Owners will charge this pool robot after every clean, through a socket in its underside. Give the socket a cap that can't get lost. The socket is watertight by itself; the cap keeps pool water and grit off its contacts. Measure from the end of the round collar that surrounds the socket. The collar is 18.3 mm across outside, and its bore narrows from 14.7 mm at the end to 14.55 mm at the bottom, 6 mm in. The socket's face is 4 mm in. A post for a 2.2 mm screw ends level with the collar, 18.4 mm from its centre. The robot's belly is 3.5 mm further out, and nothing may stand below it. Wet fingers must be able to pull the cap and leave it hanging while the plug is in.

It has to squeeze into a hard bore hundreds of times and bend at its strap, so I press it in silicone as one piece, which also stands chlorine.

The plug is 15.5 mm across, 0.8 mm more than the collar's mouth, so it grips all round. It goes 3 mm in and stops 1 mm short of the socket's face. Its end is tapered to find the bore, and hollow, so that the wall can give as it is pushed in.

A disc 1.6 mm thick and 18.6 mm across covers the collar's end and leaves 1.9 mm to the belly. On one side it runs out into a strap 6 mm wide, with a 2.5 mm hole over the post for the screw. On the other side a tab of the same width stands out nearly 5 mm for the fingers. The mould parts on the strap's upper face, and the plug strips off its core.

The model, in CadQuery:

```python
"""Socket cap."""

from math import hypot
import cadquery as cq

JACK_AT = (-36, 10)
CAP_D = 14.6
TETHER_AT = (-19, 3)
SMALL = (2.2, 1.75, 2.5, 5.4)

# Plugs the collar round the charging socket; its strap runs along x to a screw
reach = hypot(TETHER_AT[0] - JACK_AT[0], TETHER_AT[1] - JACK_AT[1])
tab = 22 / 2
strap = (
    cq.Workplane("XY")
    .center((reach - tab) / 2, 0)
    .slot2D(reach + tab + 6, 6)
    .extrude(-1.6)
)
plug = (
    cq.Workplane("XZ")
    .polyline([
        (0, 0),
        (CAP_D / 2 + 0.45, 0),
        (CAP_D / 2 + 0.45, 2),
        (CAP_D / 2 - 0.4, 3),
        (CAP_D / 2 - 2.6, 3),
        (CAP_D / 2 - 2.8, 1),
        (0, 1),
    ])
    .close()
    .revolve(360, (0, 0, 0), (0, 1, 0))
)
cap = (
    cq.Workplane("XY")
    .circle(CAP_D / 2 + 2)
    .extrude(-1.6)
    .union(strap)
    .pushPoints([(reach, 0)])
    .hole(SMALL[2])
    .union(plug)
)

result = cap
```
